An underwater cleaning robot carries its heavy motor unit near the nose. This part lifts the nose so that the robot stays level and light on its tracks. Datum: x from the middle plane, y rearward from the front axle, z up from the ground.

- Net lift of at least 1.8 N, down to 5 m depth.
- Stands on a floor that is level at z = 80.3 in front of y = -16 and curves down behind that.
- Two pegs rise from that floor at x = ±50, y = -8. They reach z = 98.3 and are 8.0 mm across at z = 80.3 and 7.6 mm at the tip.
- Free room: y from -18 to 1.5, between two posts whose inner sides lie at x = ±89. The sloping skin closes in above about z = 170 and may press lightly on the part.
- Pushed on by hand; it must not float off its pegs.
- Chlorinated or salt water up to 35 °C.
- 30,000 a year.

Lift is volume less own weight. Closed-cell foam of 100 kg/m³ gives about 8.8 N per litre, so 1.8 N needs 0.2 litres. The room is shallow from front to back, so the block has to be wide and tall: 164 x 16.5 mm at its foot and 94.7 mm high. Less the two holes that is 0.237 litres, or 2.1 N. The surplus covers some squeezing at 5 m, which has to be tested.

It is foamed in a shut mould, and all sides taper by 0.6 degrees to leave it. The two holes follow the pegs' taper but are 0.4 mm smaller in diameter, so the foam grips them and needs no other fastener. They are 20 mm deep, 2 mm more than the pegs, so the block's front edge comes down on the floor before the peg tips touch the foam.

CAD program (CadQuery, mm):

```python
"""Nose float. Closed-cell foam on two pegs behind the chin, which carries the weight of the motor unit."""

import cadquery as cq

TUB_WALL = 2.8
DRAFT = 0.6
CHIN = [(-47, 125.5), (-20, 77.5)]
NOSE_FLOAT, NOSE_FLOAT_Z, NOSE_PEGS, PEG_HEIGHT = (-82, 82, -16, 0.5, 4), (CHIN[1][1] + TUB_WALL, 175), [(50, -8), (-50, -8)], 18

u0, u1, v0, v1, radius = NOSE_FLOAT
foot, top = NOSE_FLOAT_Z

outline = (
    cq.Sketch()
    .push([((u0 + u1) / 2, (v0 + v1) / 2)])
    .rect(u1 - u0, v1 - v0)
    .reset()
    .vertices()
    .fillet(radius)
)

block = (
    cq.Workplane("XY", origin=(0, 0, foot))
    .placeSketch(outline)
    .extrude(top - foot, taper=DRAFT)
)

pegs = (
    cq.Workplane("XY", origin=(0, 0, foot))
    .pushPoints(NOSE_PEGS)
    .circle(7.6 / 2)
    .extrude(PEG_HEIGHT + 2, taper=DRAFT)
)

result = block.cut(pegs)
```
